- This shaft carries a joint motor's rotor and turns the gear's wave generator.
- Positions run rearward from the wave generator's front face:
  - wave generator, 0 to 10 mm: 12 mm bore with a flat 5.35 mm from the axis
  - lip seal, 10.5 to 13.5 mm, on a 15 mm journal
  - ball bearings 15 × 24 × 5 mm, at 14.2 to 19.2 and 46 to 51 mm
  - rotor, 20 to 44 mm: 24 mm bore
  - ring magnet, 51.5 to 54 mm: 12 mm bore
  - sensor board at 55.5 mm, with chips 1 mm high on its front
- There is 10 mm free in front of the wave generator.
- A 4 mm rod passes through the middle, turning with the joint. Its rear end has a 5.5 mm sleeve and a magnet, which the board reads.
- Load: 4.8 N·m peak, about 3,800 rpm.
- Fifteen a year.

Two magnets are read at the shaft's rear end, so the shaft must not be magnetic: stainless steel 303, turned in two chuckings.

A 7 mm bore clears the rod's sleeve by 0.75 mm all round. Outside, the diameters step up from both ends to the 24 mm rotor seat, so every part slides on from its own end. A 27 mm flange stops the rotor, and 17.5 mm collars stop the bearings' inner rings.

The wave generator sits against the step to the 15 mm journal. A circlip groove in front keeps it there, and a milled flat, 5.3 mm from the axis, drives it. The flat leaves 1.8 mm of wall, where the peak torque makes about 4,800 / (2 × 70 × 1.8) = 19 MPa.

The shaft is 57 mm long and ends 1.5 mm short of the sensor board, which leaves 0.5 mm to the board's chips.

The part in build123d (millimetres):

```python
"""Rotor shaft 25. The wave generator's front face lies at z = -30, and rearward is -z."""

from dataclasses import dataclass, replace
from build123d import *

EDGE = 0.5  # lead-in chamfer
SLIP = 0.05  # pilots and bonded seats, on the diameter
K5 = 0.01  # bearing journals, over the nominal diameter
H7 = 0.02  # seats of outer rings, and the holes that dowels slip into, over the nominal diameter
PITCH = {2: 0.4, 2.5: 0.45, 3: 0.5, 4: 0.7, 5: 0.8, 6: 1.0, 8: 1.25}


def frame(at=(0, 0, 0), z=(0, 0, 1), x=None):
    return Plane(origin=at, x_dir=x, z_dir=z).location


def circle_of(pcd, count, z=0.0, start=0.0, down=False):
    """Screw seats on a pitch circle; the heads face +z, or -z if down."""
    return tuple(Rot(Z=start + 360 * k / count) * Pos(pcd / 2, 0, z) * Rot(X=180 * down) for k in range(count))


def grouped(pcd, offsets, z=0.0):
    """Screw seats on a pitch circle, in four like groups."""
    return tuple(Rot(Z=90 * k + a) * Pos(pcd / 2, 0, z) for k in range(4) for a in offsets)


def radial(radius, z, angles):
    return tuple(Rot(Z=a) * frame((radius, 0, z), (1, 0, 0)) for a in angles)


@dataclass(frozen=True, eq=False)
class Screws:
    """A set of like screws. seats: where the heads bear, shanks toward -z; grip: what they clamp; sink: depth of their counterbores."""
    m: float
    length: float
    grip: float
    seats: tuple
    sink: float = 0
    norm: str = "ISO4762"
    locked: bool = True  # with medium thread lock, which is kept away from ABS

    def at(self, place):
        return replace(self, seats=tuple(place * seat for seat in self.seats))

    def only(self, *numbers):
        return replace(self, seats=tuple(self.seats[k] for k in numbers))

    def threads(self):
        return [{"male": False, "d": self.m, "pitch": PITCH[self.m], "from": tuple((s * Pos(Z=-self.grip)).position), "to": tuple((s * Pos(Z=-self.tapped)).position)} for s in self.seats]

    @property
    def tapped(self):
        return self.length + 1.6 * PITCH[self.m]


@dataclass(frozen=True, eq=False)
class Gear:
    """A cup-type strain wave component set, with the sizes of the CSG-2A series."""
    size: int
    ratio: int
    d: float  # the circular spline: outside, width, pilot (diameter, height), screws
    w: float
    pilot: tuple
    m: float
    pcd: float
    holes: int
    cup_d: float  # the flexspline: outside, length as far as the circular spline, the bore that clears it, boss (diameter, thickness, bore), screws
    cup_l: float
    room: float
    boss: tuple
    cup_m: float
    cup_pcd: float
    cup_count: int
    grams: float


GEAR_25 = Gear(25, 100, 85, 10, (67, 3), 4, 75, 16, 62, 24, 66.6, (40, 3, 20), 6, 30, 8, 420)
GEAR_17 = Gear(17, 120, 60, 6.5, (48, 2.5), 3, 54, 16, 42.5, 20, 45, (27.2, 3, 10), 5, 19, 6, 150)
ROLLERS = {"RA7008": (70, 86, 8), "SX011814": (70, 90, 10), "RA5008": (50, 66, 8), "CRBT505": (50, 61, 5)}


@dataclass(frozen=True, eq=False)
class Drive:
    """A frameless motor on a strain wave gear, whose cup turns a hub in a crossed roller bearing. z runs along the axis: the hub's face is z = 0, and the motor lies below it."""
    name: str
    rated: float  # N m at the output: the gear's, or the motor's at 75% efficiency if that is less
    gear: Gear
    gear_l: float  # to the circular spline's seat
    gear_count: int
    roller: str
    roller_z: float
    flange_d: float
    out_seats: tuple
    motor: int
    case_d: float
    end: float
    stator_d: float
    rotor_d: float
    stack: float
    winding: float
    lead_end: float  # the winding's rear end, which the leads leave
    shaft_d: float
    seal_d: float
    bearing_d: float
    idler_d: float
    idler_w: float
    cap_pcd: float
    cap_count: int
    grams: tuple  # stator, rotor

    large = property(lambda d: d.gear is GEAR_25)
    m = property(lambda d: d.gear.m)
    spline = property(lambda d: d.gear_l - d.gear.w)  # the circular spline's front face
    hub_t = property(lambda d: d.spline - d.gear.cup_l)
    flange_t = property(lambda d: max(d.hub_t, d.engaged + 0.5))
    journal = property(lambda d: ROLLERS[d.roller][0] + K5)
    roller_seat = property(lambda d: ROLLERS[d.roller][1] + H7)
    roller_end = property(lambda d: d.roller_z + ROLLERS[d.roller][2])
    wave = property(lambda d: d.gear_l - (GEAR_25 if d.large else GEAR_17).w)  # the wave generator's front face
    front = property(lambda d: d.gear_l + RELIEF + SEAL_W + SEAL_LIP + BEARING_W)  # inner face of the front bearing
    core = property(lambda d: d.front + 0.8)
    winding_d = property(lambda d: d.stator_d - (4 if d.large else 8))  # the room for the winding's front end, inside the gear's screws
    rear = property(lambda d: d.core + d.stack + 2)  # inner face of the rear bearing; both lie within the winding's ends
    back = property(lambda d: d.core + d.stack + d.lead_end + 1)  # inner face of the end cap
    case = property(lambda d: d.back + 1.5)
    ledge = property(lambda d: d.rear + 9.5)  # seat of the encoder board
    plug = property(lambda d: d.ledge + BOARD_T + ENCODER_PLUG[2])
    pin_z = property(lambda d: d.case + 4)
    bearing_seat = property(lambda d: d.bearing_d + H7)
    idler_seat = property(lambda d: d.idler_d + H7)
    engaged = property(lambda d: 7 if d.large else 5)

    def output(self, thickness, sink=0.0):
        """Screws through a link of this thickness into the output flange."""
        length = max(n for n in (6, 8, 10, 12, 14, 16, 20, 25) if n <= thickness - sink + self.engaged + 0.5)
        return Screws(self.m, length, thickness - sink, tuple(Pos(Z=thickness - sink) * s for s in self.out_seats), sink)

    def gear_screws(self, web=0):
        grip = self.gear.w + web
        return Screws(self.m, 2 * int((grip + self.engaged + 0.5) / 2), grip, circle_of(self.gear.pcd, self.gear_count, web - self.spline, 180 / self.gear.holes))

    @property
    def cup_screws(self):
        g = self.gear
        return Screws(g.cup_m, 10 if self.large else 8, g.boss[1], circle_of(g.cup_pcd, g.cup_count, -self.hub_t - g.boss[1], 0, True))

    @property
    def cup_dowels(self):
        """Between the cup's screws at size 25; each stands on z = 0, just inside the cup's boss, and is pressed into the hub."""
        return circle_of(CUP_DOWEL_PCD, 2, 0.2 - self.hub_t - self.gear.boss[1], 180 / self.gear.cup_count) * self.large

    @property
    def cap_screws(self):
        m, length, sink, norm = (3, 10, 2, "ISO7380") if self.large else (2.5, 12, 3, "ISO4762")
        return Screws(m, length, self.end - self.case - sink, circle_of(self.cap_pcd, self.cap_count, sink - self.end, 180 / self.cap_count, True), sink, norm)

    @property
    def encoder_screws(self):
        length, grip, pcd = (5, BOARD_T, 28) if self.large else (8, BOARD_T + MOUNT_H, 27)
        return Screws(2, length, grip, circle_of(pcd, 2, -self.ledge - BOARD_T, 0, True))

    @property
    def dowels(self):
        """Two radial dowels through the link's wall take the drive's torque; each stands on z = 0, in the end cap."""
        return radial(self.case_d / 2 - ARM_DOWEL[1] / 2, -self.pin_z, (0, 180) if self is ARM else DOWEL_ANGLES)

    def pins(self, tube_d, angles):
        """Radial screws through a link's wall, of this outside diameter, into the end cap."""
        grip = 2
        return Screws(3, 6, grip, radial(self.case_d / 2 + grip, -self.pin_z, angles), tube_d / 2 - self.case_d / 2 - grip + 8, "ISO7380")


FLAT = 0.7  # on a rotor shaft's tip; it drives the wave generator
SEAL_W = 3
SEAL_LIP = 0.7
BEARING_W = 5
BOARD_T = 1.6
RELIEF = 0.5  # behind the wave generator and the cup's rim
CUP_DOWEL_PCD = 34
ARM_DOWEL, DOWEL_ANGLES = (5, 8), (67.5, 112.5)  # the angles: at elbow and forearm
ENCODER_PLUG = (10, 5, 5.5)
MOUNT_H = 3.5  # the ring under an arm drive's encoder board
CLIP_GROOVE = 1.1
SHAFT_RINGS = {10: (9.6, 13.2), 12: (11.5, 15.1), 50: (48.5, 53), 70: (68.5, 73.5)}
LEG = Drive("25", 87, GEAR_25, 40, 16, "RA7008", 11, 74, circle_of(62, 16, 0, 11.25), 25, 88, 89.5, 72, 44, 24, 4, 8, 15, 23, 24, 52, 7, 80, 4, (560, 190))
ARM = Drive("17", 31, GEAR_17, 32, 16, "RA5008", 8.5, 58, grouped(50, (-24, -8, 8, 24)), 17, 72, 68, 58, 35, 11, 3, 3, 12, 19, 21, 50, 6, 65, 8, (190, 60))


def contour(*nodes):
    """A closed outline. (u, v): a corner; (u, v, r): a rounded one; a list: an arc or a smooth curve from the node before, through its points."""
    edges, last = [], nodes[0][:2]
    for node in (*nodes[1:], nodes[0]):
        end = (node[-1] if isinstance(node, list) else node)[:2]
        if isinstance(node, list):
            points = [Vector(*p[:2]) for p in (last, *node)]
            arc = Edge.make_three_point_arc(points[0], points[len(points) // 2], points[-1])
            edges.append(arc if all(arc.distance_to(p) < 0.01 for p in points) else Edge.make_spline(points))
        elif end != last:
            edges.append(Edge.make_line(last, end))
        last = end
    face = Face(Wire(edges))
    for u, v, r in (p for p in (n[-1] if isinstance(n, list) else n for n in nodes) if len(p) == 3):
        face = face.fillet_2d(r, [face.vertices().sort_by_distance((u, v, 0))[0]])
    return face


def rounded(u0, u1, v0, v1, r=0.0):
    return contour(*[(u, v, r) if r else (u, v) for u, v in ((u0, v0), (u1, v0), (u1, v1), (u0, v1))])


def along(axis, face, start, end, mode=Mode.ADD):
    """Extrudes an outline along x, y or z; it is drawn in (y, z), (x, z) or (x, y)."""
    plane = {"x": Plane.YZ.offset(start), "y": Plane.XZ.offset(-start), "z": Plane.XY.offset(start)}[axis]
    extrude(plane * face, end - start, dir=[float(axis == a) for a in "xyz"], mode=mode)


def turn(profile, place=Location(), mode=Mode.ADD):
    """Revolves a half section, given as (diameter, z), about the z axis of a place."""
    revolve(place * Face(Wire.make_polygon([(d / 2, 0, z) for d, z in profile])), Axis(place), mode=mode)


def ring(outer, inner, z0, z1):
    return [(inner, z0), (outer, z0), (outer, z1), (inner, z1)]


def shaft_grooves(d):
    return [(tip_d(d), SHAFT_RINGS[tip_d(d)][0], -d.wave, CLIP_GROOVE - d.wave)]


def groove(grooves):
    for size, floor, z0, z1 in grooves:
        turn(ring(floor, 2 * size - floor, z0, z1), mode=Mode.SUBTRACT)


def shaft_profile(d):
    """Hollow for the encoder rod. The wave generator slips on over a flat, is bonded, and lies between a shoulder and a circlip; the rotor and the ring magnet are bonded."""
    hollow, seat = (7, 24 - SLIP) if d.large else (6.5, 18 - SLIP)
    tip, journal, collar = tip_d(d), d.shaft_d + K5, d.shaft_d + 2.5
    top, step, stop, tail = CLIP_GROOVE + 1.9 - d.wave, -d.gear_l, -d.core - d.stack, 1.5 - d.ledge
    return [(hollow, top), (tip - 0.6, top), (tip - H7, top - EDGE), (tip - H7, step), (journal - 0.5, step), (journal, step - EDGE), (journal, -d.front), (collar, -d.front),
            (collar, -d.core), (seat - 1, -d.core), (seat, -d.core - EDGE), (seat, stop), (seat + 3, stop), (seat + 3, stop - 1), (collar, stop - 1), (collar, -d.rear),
            (journal, -d.rear), (journal, tail + 3), (journal - 1, tail + 2.5), (tip - SLIP, tail + 2.5), (tip - SLIP, tail + 0.3), (tip - 0.6, tail), (hollow, tail)]


def tip_d(d):
    return d.shaft_d - (3 if d.large else 2)


d = LEG

with BuildPart() as part:
    turn(shaft_profile(d))
    groove(shaft_grooves(d))
    along("z", rounded(tip_d(d) / 2 - FLAT, 20, -10, 10), -d.gear_l, 0, Mode.SUBTRACT)

result = part.part
```
